A crane's boom swings through about 90 degrees on one M16 bolt held in a fork. The boom's heel is a box tube with thin walls, and this part gives the bolt something better to bear on.

- Bolt: plain shank, 16 mm, square across the boom.
- Fork: 70 mm between its cheeks.
- Heel: 64 mm wide, 84 mm deep, 6 mm walls. The pivot's centre is 40 mm from the heel's lower end; the heel can be bored to suit.
- Load: 53 kN across the bolt, at slow swing, a few lifts a day.
- The boom must not wander sideways in the fork by more than 2 mm.
- Never lubricated on a schedule. 3,000 a year.

On the heel's two 6 mm walls alone the bolt would bear at 53 kN / (2 x 6 x 16 mm) = 276 MPa, and the holes would soon wear oval. A tube right through the heel spreads the load: 53 kN / (69 x 16 mm) = 48 MPa.

It is 69 mm long, so it stands 2.5 mm proud of the heel on each side and leaves 1 mm of total play in the 70 mm fork. Its ends rub on the cheeks and keep the painted heel off them.

Drawn S355 tube, 24 mm outside with a 3.5 mm wall, gives a 17 mm bore, free on the 16 mm shank. Sawing to length is all the work. It is welded into the heel at both sides, and the bore is masked when the boom is powder coated.

The model, in FreeCAD:

```python
"""Pivot bush."""

import FreeCAD as App
import Part
from FreeCAD import Vector

BOOM_TUBE = (64, 84, 6)
FORK = (BOOM_TUBE[0] + 6, 10, 12)
PIVOT_BUSH = (24, 3.5, FORK[0] - 1)  # outside, wall, length


def round_tube(d, wall, length):
    outer = Part.makeCylinder(d / 2, length)
    bore = Part.makeCylinder(d / 2 - wall, length)
    return outer.cut(bore)


result = round_tube(*PIVOT_BUSH)
Part.show(result)
```
